Along each side of a drone's removable middle deck, rain must stay out of the joint between deck and fuselage. The deck carries a 20 mm wide plywood rail whose underside comes to rest 2.7 mm above the fuselage's own 20 mm rail. Both follow the flank from 1,012 to 1,603 mm behind the nose, where the skin's inner face closes in from about 198 to 174 mm off the centre plane. Four small screws hold the deck, so the joint can't be pressed hard, and it is opened often. The petrol tank lies under the deck and its filler comes up through it, so splashes and vapour reach the joint too. What fills the gap must lift off with the deck. Eighty pieces a year.

The gap is 2.7 mm and the closing force small, so the filler has to be soft and must not soak up water. Closed-cell foam does both. It has to be nitrile foam, as petrol swells the common EPDM. At 4 mm thick it is squeezed by about a third, which takes up the unevenness of two plywood rails and still lets four screws hold the deck.

It is 10 mm wide, half the rail, which keeps the force down and leaves room for it to spread. It lies 1 mm inside the skin, so it isn't pinched between skin and rail.

The flank curves inward by some 24 mm over the length, and turns by about 5° (0.09 rad). A straight strip bent to that line has an inner edge 10 x 0.09 = 0.9 mm shorter than its outer one, or 0.15%, which soft foam takes without a pucker. So I cut each piece straight, with a knife, and glue it to the deck's rail along the curve. It is 590 mm long and fits either side.

CAD program (CadQuery, mm):

```python
"""Middle hatch seal, drawn as it lies along the left rail; it is cut straight."""

import math
import cadquery as cq

SHELL = 1  # wall of fuselage, hatches and fins
BOND = 0.08  # glue line between a skin and what it is bonded to
DRAFT = 1.5
HULL = [(0, 0, 484, 484, 2.1), (20, 46, 440, 520, 2.2), (70, 88, 405, 552, 2.3), (160, 131, 381, 588, 2.4), (300, 169, 364, 631, 2.5),
        (500, 194, 355, 676, 2.5), (800, 202, 352, 705, 2.5), (1100, 202, 353, 704, 2.5), (1400, 195, 356, 687, 2.5), (1700, 176, 362, 660, 2.5),
        (2000, 149, 372, 632, 2.5), (2300, 122, 383, 607, 2.5), (2580, 100, 392, 590, 2.5)]
SILL_Z = 568  # hatches and decks part from the sides here


def sin(degrees):
    return math.sin(math.radians(degrees))


def cos(degrees):
    return math.cos(math.radians(degrees))


def tan(degrees):
    return math.tan(math.radians(degrees))


def between(rows, x, scale=float):
    """The row at x, on curves that pass through the given rows and never overshoot them."""
    knots = [scale(r[0]) for r in rows]
    k = min(max(sum(knot <= scale(x) for knot in knots) - 1, 0), len(rows) - 2)
    step = knots[k + 1] - knots[k]
    t = (scale(x) - knots[k]) / step

    def slope(j, i):
        sides = [(knots[n + 1] - knots[n], (rows[n + 1][i] - rows[n][i]) / (knots[n + 1] - knots[n])) for n in (j - 1, j) if 0 <= n < len(rows) - 1]
        (g, p), (h, q) = sides[0], sides[-1]
        return 3 * (g + h) / ((2 * h + g) / p + (h + 2 * g) / q) if p * q > 0 else 0

    return [(1 + 2 * t) * (1 - t) ** 2 * rows[k][i] + t * t * (3 - 2 * t) * rows[k + 1][i] + step * t * (1 - t) * ((1 - t) * slope(k, i) - t * slope(k + 1, i))
            for i in range(1, len(rows[0]))]


def hull_point(rows, y, angle, depth=0.0):
    """A point of the fuselage or a boom at y, from the belly (-90) over the left flank to the spine (90), and depth under the skin."""
    def outside(y, angle):
        half, low, high, n = between(rows, y, lambda v: math.sqrt(max(v - rows[0][0], 0)))
        c, s = cos(angle), sin(angle)
        r = (abs(c) ** n + abs(s) ** n) ** (-1 / n)
        return cq.Vector(half * r * c, y, (low + high) / 2 + ((high - low) / 2 - half * r * abs(c) * tan(DRAFT)) * r * s)

    point = outside(y, angle)
    if not depth:
        return point
    round_it = outside(y, angle + 0.1) - outside(y, angle - 0.1)
    out = cq.Vector(round_it.z, 0, -round_it.x).normalized()
    return point - out * (depth * math.hypot(1, (outside(y + 0.05, angle) - point).dot(out) / 0.05))


def run_out(height, inside, outside):
    """Where a height falls to nothing, between two places."""
    for _ in range(22):
        middle = (inside + outside) / 2
        inside, outside = (middle, outside) if height(middle) > 0 else (inside, middle)
    return inside


def stations(x0, x1, count):
    return [x0 + (x1 - x0) * (0.04 * k / count + 0.48 * (1 - math.cos(k * math.pi / count))) for k in range(count + 1)]


PLY_T = 4
PLAY = 0.1
SLOT_PLAY = 0.3  # a slot is so much wider than the sheet that it takes; plywood is bought sanded to 0.1, and its glue faces stay bare
SEAL_T, SEAL_SQUEEZED, SEAL_W = 4, 2.7, 10
HATCH_RAIL_TOP = SILL_Z + SEAL_SQUEEZED + PLY_T
FRAMES = {"Hatch frame": (1002, 6), "Seam frame": (1607, 6)}
BEFORE, BEHIND = ({name: y + thick * (k > 0) + k * SLOT_PLAY / 2 for name, (y, thick) in FRAMES.items()} for k in (-1, 1))
DECK_HOOPS = {"Hatch frame": BEHIND["Hatch frame"] + PLY_T + PLAY, "Seam frame": BEFORE["Seam frame"] - 2 * PLY_T - PLAY}


def inside_x(y, z, depth=SHELL + 1.5 * BOND):
    """The half width at y, z, so deep under the fuselage's skin."""
    return hull_point(HULL, y, run_out(lambda a: z - hull_point(HULL, y, a, depth).z, -90, 90), depth).x - 0.1


def strip(y0, y1, z, inset, width):
    """A band that follows the left flank at that height."""
    edge = [(inside_x(y, z) - inset, y) for y in stations(y0, y1, 8 + round((y1 - y0) / 60))]
    back = [(x - width, y) for x, y in reversed(edge)]
    return (
        cq.Workplane("XY")
        .moveTo(*edge[0])
        .spline(edge[1:], includeCurrent=True)
        .lineTo(*back[0])
        .spline(back[1:], includeCurrent=True)
        .close()
    )


def make_middle_hatch_seal():
    y0, y1 = DECK_HOOPS["Hatch frame"], DECK_HOOPS["Seam frame"] + PLY_T
    return strip(y0, y1, HATCH_RAIL_TOP, 1, SEAL_W).extrude(SEAL_T / 2, both=True)


result = make_middle_hatch_seal()
```
